A gear case rides on a cart's driven axle and would turn with it. An ear on the case, with a rubber bush, is held between two hanging cheeks. This part is one cheek.

- Datum: the axis of the M16 bolt through the bush.
- The cheek hangs from a welded pad whose underside is 102 mm above the bolt. The pad is 90 mm long in the cheek's plane.
- The arm from axle to bolt rises at 45°. The force acts square to the arm, up to 7.8 kN on each cheek, both ways.
- Along the arm the bolt must find its place within 3 mm either way, because the chassis is welded.
- The bolt clamps the cheeks on washers against the bush's core.
- Oil mist and dust.
- 240 a year, serving both hands of ear.

The force acts across the arm and the tolerance lies along it, so the bolt gets a slot in the arm's direction. It is 16.5 mm wide and gives 3 mm each way. The torque bears on the slot's straight flank and cannot slide the bolt.

The cheek is a flat piece, laser-cut from 10 mm S235 with the slot in the same cut, and welded to the pad. Turned round, it serves the ear of the other hand.

The weld line is the weakest section. The level part of the force, 7.8 × cos 45° = 5.5 kN, acts 102 mm below it: 563 N m on a section of 10 × 70 mm is 69 MPa, and the direct pull adds 8. The 70 mm top leaves 10 mm of pad at each end for the weld. The sides narrow slightly to 64 mm at the bottom, whose corners are rounded. On the bolt the pressure is 7,800/(16 × 10) = 49 MPa.

The model, in FreeCAD:

```python
"""Torque bracket. Two of these hang from a pad under the top plate and take a gear case's ear between them."""

from math import cos, radians, sin

import FreeCAD as App
import Part
from FreeCAD import Vector

FLANGE_D = 550
AXLE_Z = FLANGE_D / 2  # the cart stands on its flanges; the rail head would lie 25 higher
TOP_Z = 560
TOP_T = 12
UNDER_Z = TOP_Z - TOP_T


def polar(radius, angle, centre=(0, 0)):
    return centre[0] + radius * cos(radians(angle)), centre[1] + radius * sin(radians(angle))


DIAGONAL = 45
EAR_OUT = 228
BUSH = (16, 55, 80)
FAR_EAR = polar(EAR_OUT, DIAGONAL)
BRACKET_T, BRACKET_W, BRACKET_FOOT, TORQUE_PAD = 10, 70, 32, (90, 118, 10)
FORK_PLAY = 3


def slot(separation, width, height):
    """A slot along x, centred on the origin, with its round ends' centres the separation apart."""
    x, r = separation / 2, width / 2
    wire = Part.Wire([
        Part.LineSegment(Vector(-x, -r, 0), Vector(x, -r, 0)).toShape(),
        Part.Arc(Vector(x, -r, 0), Vector(x + r, 0, 0), Vector(x, r, 0)).toShape(),
        Part.LineSegment(Vector(x, r, 0), Vector(-x, r, 0)).toShape(),
        Part.Arc(Vector(-x, r, 0), Vector(-x - r, 0, 0), Vector(-x, -r, 0)).toShape(),
    ])
    return Part.Face(wire).extrude(Vector(0, 0, height))


high = UNDER_Z - TORQUE_PAD[2] - AXLE_Z - FAR_EAR[1]
corners = [
    Vector(BRACKET_FOOT, -BRACKET_FOOT, 0),
    Vector(BRACKET_W / 2, high, 0),
    Vector(-BRACKET_W / 2, high, 0),
    Vector(-BRACKET_FOOT, -BRACKET_FOOT, 0),
]
bracket = Part.Face(Part.makePolygon(corners + corners[:1])).extrude(Vector(0, 0, BRACKET_T))

# the two upright edges at the foot
foot_edges = [
    e for e in bracket.Edges
    if abs(e.CenterOfMass.y + BRACKET_FOOT) < 0.01 and abs(e.CenterOfMass.z - BRACKET_T / 2) < 0.01
]
bracket = bracket.makeFillet(20, foot_edges)

fork = slot(2 * FORK_PLAY, BUSH[0] + 0.5, BRACKET_T)
fork.rotate(Vector(0, 0, 0), Vector(0, 0, 1), DIAGONAL)
bracket = bracket.cut(fork)

result = bracket
Part.show(result)
```
